The rear end of a 96 mm square servo motor; 4,000 a year, no foundry. Axes: z rearward from the joint, y up, angles from x. Joint: 80 mm bore, O-ring; M6 tie screws at (41.5, 23) mm and each quarter turn. Bearing: 35 x 11 mm, z 21 to 32. Brake: 58 mm, shoulder at z = 19.5, with a 34.96 mm pilot that must clamp the bearing; four M4 on 48 mm, from 45 degrees. Encoder: rests at z = 34.5, two M3 at radius 25.5 mm on the x axis. Cover: 63 mm bore, joint at z = 32 with a 1 mm gasket, bosses that stop at z = 34.5 to leave the gasket 0.8 mm, four M3 at radius 35 mm, 36 degrees from the x axis. Connector: centre x = -8, z = 13, seat y = 49, M2.5 screws 19.8 mm square, 16 mm grommet. Earth: M4, radius 28 mm, 163 degrees. Sensor lead: 6 mm bush, radius 32.5 mm, 250 degrees.

So many seats on one thin-walled cup suit a forging: 6061, drafted, with 1 mm of stock only where it is machined. Bearing seat and spigots are turned, which keeps the rotor central; the front spigot is 79.99 mm for the 80 mm bore.

The bearing sits against a lip at z = 32. Its seat and the brake's screw bosses stop at z = 19.7, and the brake's shoulder lies at 19.5. That 0.2 mm gap makes the brake's pilot press on the bearing before its shoulder can touch the shield.

A 62.96 mm pilot, 2.5 mm high, centres the cover, and its end face carries the encoder and stops the cover's bosses. Its height thus sets the gasket's squeeze. The forged pad on top is milled flat at y = 49 for the connector, and the way below it steps from 16 to 15 mm to stop the grommet.

Round the earth thread an 11 mm spot face is left unpainted for good contact. The tie screws get threads 16 mm deep, as aluminium needs length.

The model, in build123d:

```python
"""Rear shield."""

from math import acos, atan2, cos, degrees, hypot, radians, sin, tan
from build123d import *

SLIP = 0.04
SEAT = 0.01
LOCATE = 0.01  # play of the front spigot in its 80 mm bore, kept small to centre the rotor
LEAD = 0.5
STOCK, DRAFT, CORE_DRAFT = 1, 1, 3  # the shield is forged, not die-cast
PITCH = {2.5: 0.45, 3: 0.5, 4: 0.7, 5: 0.8, 6: 1, 8: 1.25}
TAP_DRILL = {2.5: 2.05, 3: 2.5, 4: 3.3, 5: 4.2, 6: 5, 8: 6.8}
CLEARANCE = {2.5: 2.9, 3: 3.4, 4: 4.5, 5: 5.5, 6: 6.6}
DRILL_POINT = 140
MOUTH_CHAMFER = 0.4
REAR_BEARING = (15, 35, 11)
MOTOR_W, LOBE_W, LOBE_R, NOTCH_R = 96, 59, 2.5, 7
FRONT_L, WINDING_L, BODY_L, REAR_L = 20, 20, 56, 32
BODY_AT = FRONT_L + WINDING_L
REAR_AT = BODY_AT + BODY_L
SPIGOT_L = 3.5
SPIGOT_WALL = 3
REAR_SPIGOT_D = 80
LOBE_HOLE = (23, 41.5)
TIE_THREAD_L = 16
PAD_W, PAD_L, PAD_TOP = 54, 29, MOTOR_W / 2 + 1
REAR_WALL, REAR_HUB_D, REAR_LIP_D, COVER_PILOT_D, COVER_PILOT_L = 3.5, 43, 29, 63, 2.5
REAR_BEARING_AT = REAR_AT + REAR_L - REAR_BEARING[2]
EARTH_R, EARTH_ANGLE, EARTH_SEAT_D, EARTH_SEAT_DEPTH = 28, 163, 11, 1  # spot-faced and left bare
SENSOR_WAY_R = 32.5
SENSOR_WAY_ANGLE = 250
SENSOR_WAY_D = 6
COVER_SCREW_R = 35
COVER_SCREW_ANGLE = 36
BRAKE_D = 58
BRAKE_SCREW_R = 24
BRAKE_BOSS_D = 9
BRAKE_PILOT_L, BRAKE_NIP = 1.5, 0.2  # the pilot clamps the 6202's outer ring, so neither its width nor its seat's depth alters the air gap
TETHER_R = 25.5
CONNECTOR_AT, CONNECTOR_OFFSET = REAR_AT + 13, -8
BASE_HOLES = 19.8
LEAD_WAY_D = 16
BASED = (Align.CENTER, Align.CENTER, Align.MIN)
HUNG = (Align.CENTER, Align.CENTER, Align.MAX)


def R(size):
    """A rounded corner."""
    return "radius", size


def C(size=LEAD):
    """A chamfered corner."""
    return "chamfer", size


def polar(radius, angle):
    return radius * cos(radians(angle)), radius * sin(radians(angle))


def swung(corner, angle):
    """A corner turned about the origin."""
    return (*polar(hypot(*corner[:2]), degrees(atan2(corner[1], corner[0])) + angle), *corner[2:])


def around(corners, count, first=0):
    """The corners, repeated evenly round the origin."""
    return [swung(corner, first + k * 360 / count) for k in range(count) for corner in corners]


def bolt_circle(radius, count=4, first=45):
    return around([(radius, 0)], count, first)


def slope(length, angle=CORE_DRAFT):
    """What a drafted diameter changes by over a length."""
    return 2 * length * tan(radians(angle))


def corner_paths(corners):
    """For each corner of a closed outline its points (x, y, r); r is the radius of the arc that ends there, positive to the left."""
    paths = []
    for before, corner, after in zip(corners[-1:] + corners[:-1], corners, corners[1:] + corners[:1]):
        if len(corner) == 2:
            paths.append([(*corner, 0)])
            continue
        here, (kind, size) = Vector(corner[:2]), corner[2]
        back, on = (Vector(before[:2]) - here).normalized(), (Vector(after[:2]) - here).normalized()
        leg = size / tan(acos(back.dot(on)) / 2) if kind == "radius" else size
        turn = (size if on.cross(back).Z > 0 else -size) if kind == "radius" else 0
        start, end = here + back * leg, here + on * leg
        paths.append([(start.X, start.Y, 0), (end.X, end.Y, turn)])
    return paths


def outline(corners):
    """The sketch inside a list of corners."""
    points = [point for path in corner_paths(corners) for point in path]
    with BuildSketch() as sketch:
        with BuildLine():
            for start, end in zip(points[-1:] + points[:-1], points):
                if end[2]:
                    RadiusArc(start[:2], end[:2], -end[2])
                else:
                    Line(start[:2], end[:2])
        make_face()
    return sketch.sketch


def section_corners(outside, inside=None):
    """The corners (radius, z) of a turned piece, from its outer and inner steps (diameter, z)."""
    inside = inside or [(0, outside[0][1]), (0, outside[-1][1])]
    return [(d / 2, *rest) for d, *rest in outside + inside[::-1]]


def half_section(outside, inside=None):
    return Plane.XZ * outline(section_corners(outside, inside))


def point_length(d):
    return d / 2 / tan(radians(DRILL_POINT / 2))


def drill_depth(thread, length):
    """A blind tapped hole is drilled three pitches past its thread."""
    return length + 3 * PITCH[thread]


def drilled(d, depth):
    """A blind hole with the drill's point, downward from the origin."""
    with BuildPart() as hole:
        revolve(Plane.XZ * outline([(0, 0), (0, -depth - point_length(d)), (d / 2, -depth), (d / 2, 0)]), Axis.Z)
    return hole.part


def tapped(thread, length, centre_d=0):
    """A blind tapped hole, downward from the origin, with a 60 degree centre if it has a size."""
    with BuildPart() as hole:
        add(drilled(TAP_DRILL[thread], drill_depth(thread, length)))
        Cylinder(thread / 2, length, align=HUNG)
        if centre_d:
            Cone(0, centre_d / 2, centre_d / 2 / tan(radians(30)), align=HUNG)
    return hole.part


def hole_mouth(d):
    """The chamfer of a hole that runs downward from the origin."""
    with BuildPart() as mouth:
        Cone(0, d / 2 + MOUTH_CHAMFER, d / 2 + MOUTH_CHAMFER, align=HUNG)
    return mouth.part


def front_face(z):
    """A face that looks toward the output end, with x as in the piece and y reversed."""
    return Plane((0, 0, z), x_dir=(1, 0, 0), z_dir=(0, 0, -1))


def from_front(points, z):
    return [Pos(x, y) * front_face(z).location for x, y in points]


def from_rear(points, z):
    return [(x, y, z) for x, y in points]


TIE_HOLES = around([LOBE_HOLE[::-1]], 4)
BRAKE_HOLES = bolt_circle(BRAKE_SCREW_R)
TETHER_HOLES = bolt_circle(TETHER_R, 2, 0)
COVER_ANGLES = (COVER_SCREW_ANGLE, 180 - COVER_SCREW_ANGLE, 180 + COVER_SCREW_ANGLE, -COVER_SCREW_ANGLE)
COVER_HOLES = [polar(COVER_SCREW_R, angle) for angle in COVER_ANGLES]
BASE_CORNERS = around([(BASE_HOLES / 2, BASE_HOLES / 2)], 4)
EARTH_AT = polar(EARTH_R, EARTH_ANGLE)
SENSOR_WAY_AT = polar(SENSOR_WAY_R, SENSOR_WAY_ANGLE)
LOBED_OUTLINE = around([(MOTOR_W / 2, LOBE_W / 2, R(LOBE_R)), (LOBE_W / 2, LOBE_W / 2, R(NOTCH_R)), (LOBE_W / 2, MOTOR_W / 2, R(LOBE_R))], 4)


def forged_spigot(d, root, end):
    """A spigot with its stock, blended into the face that it stands on."""
    way = STOCK if end > root else -STOCK
    with BuildPart() as spigot:
        revolve(half_section([(d + 7, root), (d + 7, root + way), (d + 2 * STOCK + slope(abs(end - root)), root + way, R(2)), (d + 2 * STOCK, end + way)]), Axis.Z)
    return spigot.part


SWING_D = 122  # clears the corners of every motor housing
REAR_END = REAR_L + COVER_PILOT_L
REAR_SEAT = REAR_BEARING_AT - BRAKE_PILOT_L + BRAKE_NIP - REAR_AT
REAR_FLOOR = REAR_L - REAR_WALL
EARTH_SEAT = REAR_FLOOR + EARTH_SEAT_DEPTH
REAR_ROOM_D, REAR_ROOM_DRAFT = REAR_SPIGOT_D - 2 * SPIGOT_WALL + 1, 1.7
COVER_THREAD_L, BASE_THREAD_L, LEAD_WAY_L = 6.5, 6, 18
GROMMET_DOWN = 9
PLUG_WAY_D = 15
REAR_OUTSIDE = [
    (REAR_SPIGOT_D - LOCATE, -SPIGOT_L, C()), (REAR_SPIGOT_D - LOCATE, 0), (SWING_D, 0), (SWING_D, REAR_L),
    (COVER_PILOT_D - SLIP, REAR_L), (COVER_PILOT_D - SLIP, REAR_END, C(0.3))]
REAR_INSIDE = [
    (BRAKE_D + 1, -SPIGOT_L), (BRAKE_D + 1, REAR_SEAT), (REAR_BEARING[1] + SEAT, REAR_SEAT, C()), (REAR_BEARING[1] + SEAT, REAR_L),
    (REAR_LIP_D, REAR_L), (REAR_LIP_D, REAR_END)]
CONNECTOR_PAD = Plane((CONNECTOR_OFFSET, PAD_TOP, CONNECTOR_AT - REAR_AT), x_dir=(0, 0, 1), z_dir=(0, 1, 0))


def rear_boss(d):
    """A screw boss, blended into the rear shield's floor"""
    with BuildPart() as boss:
        revolve(half_section([(d, REAR_SEAT - STOCK), (d + 1, REAR_FLOOR - 0.2, R(2)), (d + 7, REAR_FLOOR + 0.2)]), Axis.Z)
    return boss.part


def rear_shield_forging():
    start, end, seat = -SPIGOT_L - STOCK, REAR_END + STOCK, REAR_SEAT - STOCK
    with BuildPart() as forging:
        extrude(Pos(Z=-STOCK) * outline(LOBED_OUTLINE), REAR_L + 2 * STOCK, taper=DRAFT)
        fillet(forging.faces().sort_by(Axis.Z)[-1].edges(), 2.8)
        with BuildSketch(Plane.XY.offset(-STOCK)), Locations((0, PAD_TOP + 1.5 * STOCK)):
            Rectangle(PAD_W, 6, align=(Align.CENTER, Align.MAX))
        extrude(amount=PAD_L + STOCK, taper=DRAFT + 0.2)
        add([forged_spigot(REAR_SPIGOT_D, 0, -SPIGOT_L), forged_spigot(COVER_PILOT_D, REAR_L, REAR_END)])
        revolve(half_section([
            (REAR_ROOM_D, start), (REAR_ROOM_D - slope(REAR_FLOOR - start, REAR_ROOM_DRAFT), REAR_FLOOR, R(1.5)),
            (REAR_HUB_D, REAR_FLOOR, R(0.8)), (REAR_HUB_D - slope(REAR_FLOOR - seat), seat),
            (REAR_BEARING[1] - 2 * STOCK, seat), (REAR_BEARING[1] - 3.5 * STOCK, REAR_L - STOCK, R(1.5)),
            (REAR_LIP_D - 2 * STOCK, REAR_L - STOCK), (REAR_LIP_D - 3 * STOCK, end)]), Axis.Z, mode=Mode.SUBTRACT)
        with Locations(BRAKE_HOLES):
            add(rear_boss(BRAKE_BOSS_D))
        with Locations([polar(COVER_SCREW_R + 1, angle) for angle in COVER_ANGLES]):
            add(rear_boss(BRAKE_BOSS_D - 1))
    return forging.part


with BuildPart() as shield:
    add(rear_shield_forging())
    revolve(half_section(REAR_OUTSIDE, REAR_INSIDE), Axis.Z, mode=Mode.INTERSECT)
    with Locations(from_front(TIE_HOLES, 0)):
        add(tapped(6, TIE_THREAD_L), mode=Mode.SUBTRACT)
    with Locations(BRAKE_HOLES):
        Hole(CLEARANCE[4] / 2)
    with Locations(TETHER_HOLES):
        Hole(3 / 2)
    with Locations((*EARTH_AT, EARTH_SEAT)):
        Cylinder(EARTH_SEAT_D / 2, REAR_L, align=HUNG, mode=Mode.SUBTRACT)
        Hole(4 / 2)
    with Locations(SENSOR_WAY_AT):
        Hole(SENSOR_WAY_D / 2)
    with Locations(from_rear(COVER_HOLES, REAR_L)):
        add(tapped(3, COVER_THREAD_L), mode=Mode.SUBTRACT)
    with Locations(CONNECTOR_PAD):
        Box(2 * REAR_L, MOTOR_W, 3 * STOCK, align=BASED, mode=Mode.SUBTRACT)
        CounterBoreHole(PLUG_WAY_D / 2, LEAD_WAY_D / 2, GROMMET_DOWN, LEAD_WAY_L)
        add(hole_mouth(LEAD_WAY_D), mode=Mode.SUBTRACT)
        with Locations(BASE_CORNERS):
            add(tapped(2.5, BASE_THREAD_L), mode=Mode.SUBTRACT)

result = shield.part
```
